- Two of these make a ring that carries the finger guard over a mower engine's air inlet. The ring also keeps fingers inside the guard from a chain outside it.
- Datum: the engine's vertical axis, on the upper face of the frame's top plate.
- The plate has a round opening of 169 mm radius.
- The guard is a flat steel disc of 172.5 mm radius; its underside is 24 mm above the plate.
- The chain's inner edge comes within 176.5 mm of the axis, and within 173.5 mm once its wear is fully taken up.
- Load: a hand or knee on the guard during service. Wet clippings and dust.
- 400 a year.

Between the opening and the chain there are as few as 4.5 mm, so the wall must be thin and true. I laser cut a plain strip of S235, 24 mm high and 1.5 mm thick, and roll it to a half circle of 171 mm inner radius.

The inner face then stands 2 mm back from the opening's edge, on solid plate, where it can be welded. The outer face is at 172.5 mm, flush with the guard's rim, and 4 mm clear of the chain, or 1 mm once its wear is fully taken up.

The strip has no holes: a slot here would lead a finger straight to the chain. Standing on edge in a closed ring, 1.5 mm is stiff enough for a hand or knee. Mild steel rolls easily and welds to both plate and guard.

CAD program (build123d, mm):

```python
"""Grille wall. One half of the ring on which the grille stands."""

from math import cos, radians, sin
from build123d import *

RING_TUBE = 25
RING_Z = 390
TOP_T = 2
TOP_Z = RING_Z + RING_TUBE
TOP_FACE = TOP_Z + TOP_T
GRILLE_R = 171
GRILLE_Z = 441
GRILLE_T = 1.5


def polar(r, angle, about=(0, 0)):
    return about[0] + r * cos(radians(angle)), about[1] + r * sin(radians(angle))


arcs = [Edge.make_three_point_arc(*(polar(r, a) for a in (0.1, 90, 179.9))) for r in (GRILLE_R, GRILLE_R + GRILLE_T)]
with BuildPart() as wall:
    extrude(Face(Wire([*arcs, *(Edge.make_line(arcs[0] @ t, arcs[1] @ t) for t in (0, 1))])), GRILLE_Z - TOP_FACE, dir=(0, 0, 1))

result = wall.part
```
